The left half of a shell that hides a robot's neck joint; it meets the right half on the neck's middle plane. Datum: the tilt axis, which runs across, and the neck's upright axis; left and right are as seen from the front. A fixed collar, 32 mm in radius at its rim, ends 77 mm below. A steel plate's outer face lies 20 mm to the left, with M3 nuts 66 mm down, 11 mm ahead and behind. An 8 mm shaft runs along the tilt axis to the head's arm, 31.5 mm out. A cable with a plug 14 mm wide leaves upward on the middle plane and swings with the head. If the head is forced back, its hood must be stopped 28 mm behind the axis and 1 mm below it; this half's share is 27 N. 2,000 a year.

The half changes from round at the collar to a barrel round the tilt axis, a shape that only moulding gives readily. I use white ABS with a 2.5 mm wall. The foot has a radius of 31.5 mm and stays at least 1 mm above the collar. The barrel has a radius of 25 mm and reaches 29.5 mm out, 2 mm short of the head's arm.

A 2 mm tongue along the seam laps into the other half and keeps the edges level. Two screw wells stand on the steel plate, so the screws pull on their 2 mm floors and not on the skin. The shaft gets a 10 mm hole. At the top I cut away 8 mm beside the middle plane, half of a 16 mm slot for the plug.

Behind the barrel a ledge, about 2 mm thick and 15 mm long, stops the hood. With 27 N at 3 mm from its root it bends to about 10 MPa, well within ABS.

CAD program (build123d, mm):

```python
"""Neck cover left. z runs up the neck's upright axis from the ground, so the tilt axis lies at z = 369; x points ahead, and y along the tilt axis, to the right as seen from the front."""

import functools
import math
from build123d import *

WALL = 2.5  # moulded shells
DRAFT = 1.0
SHEET = 2
CLEAR_M3 = 3.4
TILT_Z = 369
NECK_FOOT, NECK_R, BARREL_R, BARREL_HALF = 293, 31.5, 25, 29.5
YOKE_RIGHT = 8
YOKE_LEFT = -18
COVER_SCREWS = [(-11, 303), (11, 303)]
REST, REST_Z = (5.5, 15, 2), TILT_Z - 0.8  # ledge behind the neck: the hood meets it at a lean of 57 degrees
SHAFT_D = 8
HEAD_PLUG = (14, 5.4, 12)
HARNESS_SLOT = HEAD_PLUG[0] + 2  # width of the slot in the neck covers


def sin(degrees):
    return math.sin(math.radians(degrees))


def cos(degrees):
    return math.cos(math.radians(degrees))


def tan(degrees):
    return math.tan(math.radians(degrees))


def facing(origin, normal, x=None):
    """A place whose z points along normal."""
    return Location(Plane(origin=origin, z_dir=normal, x_dir=x))


def oval(turn, n):
    """A point of the unit superellipse of fullness n."""
    r = (abs(cos(turn)) ** n + abs(sin(turn)) ** n) ** (-1 / n)
    return r * cos(turn), r * sin(turn)


def arch(a, b, n, z, way=1, start=0.0):
    """Half an outline, from x = a over y = way * b to x = -a, with draft at both ends; it begins at y = way * start."""
    first, lean = math.degrees(math.asin(start / b)), math.copysign(tan(1.5) * b, a)
    spots = [oval(first + (180 - 2 * first) * k / 20, n) for k in range(21)]
    points = [Vector((a - lean * v) * u, way * b * v, z) for u, v in spots]
    step = (points[1] - points[0]).length
    lead = (points[1] - points[0]).normalized() if start else Vector(-lean, way * b, 0).normalized()
    return Edge.make_spline(points, [lead * step, Vector(lead.X, -lead.Y, 0) * step], parameters=list(range(21)), scale=False)


def closed_by(*parts):
    """A wire of the given curves and the straight lines through the points between them."""
    edges, last = [], parts[0] @ 0
    for part in (*parts, parts[0] @ 0):
        here = part @ 0 if isinstance(part, Edge) else Vector(part)
        if (here - last).length > 1e-6:
            edges.append(Edge.make_line(last, here))
        edges += [part] * isinstance(part, Edge)
        last = part @ 1 if isinstance(part, Edge) else here
    return Wire(edges)


def wall_section(outer, inner, n, z, way, tongue):
    """A cut through a half shell, with the tongue or the rebate of its lap joint; outer and inner are half width and depth."""
    middle = (outer[0] + inner[0]) / 2
    if tongue:
        inside, joint = arch(-inner[0], inner[1], n, z, way), [(middle - 0.1, 0), (middle - 0.15, -2), (inner[0] + 0.05, -2)]
    else:
        inside = arch(-inner[0], inner[1], n, z, way, 2.2)
        joint = [(middle + 0.1, 0), (middle + 0.05, abs((inside @ 0).Y))]
    return closed_by(arch(*outer, n, z, way), *[(-x, way * y, z) for x, y in joint], inside, *[(x, way * y, z) for x, y in joint[::-1]])


def cone(d, start, end, draft=0.75):
    """A round post or core pin along z: d across at start, and wider by its draft toward end."""
    plane = Plane((0, 0, start), z_dir=(0, 0, end - start))
    return Solid.make_cone(d / 2, d / 2 + abs(end - start) * tan(draft), abs(end - start), plane)


def tapered(size, start, end, draft=DRAFT, radius=0):
    """A block along z: of that size at start, and larger by its draft toward end."""
    more = abs(end - start) * tan(draft)
    with BuildPart() as block:
        for z, grow in ((start, 0), (end, more)):
            with BuildSketch(Plane.XY.offset(z)):
                length, width = (s + 2 * grow for s in size)
                RectangleRounded(length, width, radius + grow) if radius else Rectangle(length, width)
        loft(ruled=True)
    return block.part


def shaped(*corners):
    """A flat outline through (x, y) and (x, y, radius of that corner)."""
    with BuildSketch() as flat:
        with BuildLine():
            Polyline(*[c[:2] for c in corners], close=True)
        make_face()
        for x, y, *radius in corners:
            if radius:
                fillet(flat.vertices().sort_by_distance((x, y, 0))[0], radius[0])
    face = flat.face()
    return face if face.normal_at().Z > 0 else -face


def well(grow=0.0, floor=2.0, length=60, d=7):
    """A screw well that stands on z = 0, larger by grow all round."""
    return cone(d + 2 * grow, floor, length)


def neck_rows(depth):
    """Height, half depth, half width and fullness of the neck, from its round foot up to the barrel."""
    rows = []
    for k in range(11):
        z = NECK_FOOT - 1 + (TILT_Z - NECK_FOOT + 1) * k / 10
        s = sin(90 * min(k / 7, 1)) ** 2
        rows.append((z, NECK_R + s * (BARREL_R - NECK_R) - depth, NECK_R + s * (BARREL_HALF - NECK_R) - depth, 2 + 2 * s))
    return rows


def with_barrel(cuts):
    """A loft through cuts, and the last of them turned over about the tilt axis."""
    end = Face(cuts[-1]).split(Plane.YZ)
    return Solid.make_loft(cuts).fuse(Solid.revolve(end, 180, Axis((0, 0, TILT_Z), (0, -1, 0))))


@functools.cache
def neck_core(way):
    return with_barrel([closed_by(arch(a, b, n, z, way)) for z, a, b, n in neck_rows(WALL / 3)])


def cover_places(way):
    """Feet of the screw wells, on the yoke's plates."""
    plate = YOKE_RIGHT + SHEET if way > 0 else YOKE_LEFT - SHEET
    return [facing((x, plate, z), (0, way, 0)) for x, z in COVER_SCREWS]


def harness_slot(way):
    """Where the harness leaves the barrel, under the hood; its plug swings in it."""
    with BuildPart() as slot:
        for y, grow in ((-4, 0.4), (HARNESS_SLOT / 2, 0)):
            with BuildSketch(Plane.XZ.offset(-way * y)):
                add(shaped((0, TILT_Z + 8 - grow), (34, TILT_Z + 14 - grow), (34, TILT_Z + 34), (-30 - grow, TILT_Z + 34), (-6 - grow, TILT_Z + 9)))
        loft(ruled=True)
    return slot.part


way = -1

cuts = [wall_section(outer[1:3], inner[1:3], outer[3], outer[0], way, way < 0) for outer, inner in zip(neck_rows(0), neck_rows(WALL))]
with BuildPart() as wells:
    with Locations(*cover_places(way)):
        add(well(1.5, 0, 30))
    add(neck_core(way), mode=Mode.INTERSECT)
with BuildPart() as cover:
    add(with_barrel(cuts))
    add(wells.part)
    with Locations(facing((1 - BARREL_R - REST[0] / 2, 0, REST_Z - REST[2] / 2), (0, way, 0), (1, 0, 0))):
        add(tapered((REST[0], REST[2]), 0, REST[1], -0.55))
    with Locations(*cover_places(way)):
        add(well(0, 2, 30), mode=Mode.SUBTRACT)
        Cylinder(CLEAR_M3 / 2, 6, mode=Mode.SUBTRACT)
    with Locations(facing((0, way * BARREL_HALF, TILT_Z), (0, 1, 0))):
        Cylinder(SHAFT_D / 2 + 1, 10, mode=Mode.SUBTRACT)
    add(harness_slot(way), mode=Mode.SUBTRACT)
    split(bisect_by=Plane.XY.offset(NECK_FOOT).rotated((way * DRAFT, 0, 0)))

result = cover.part
```
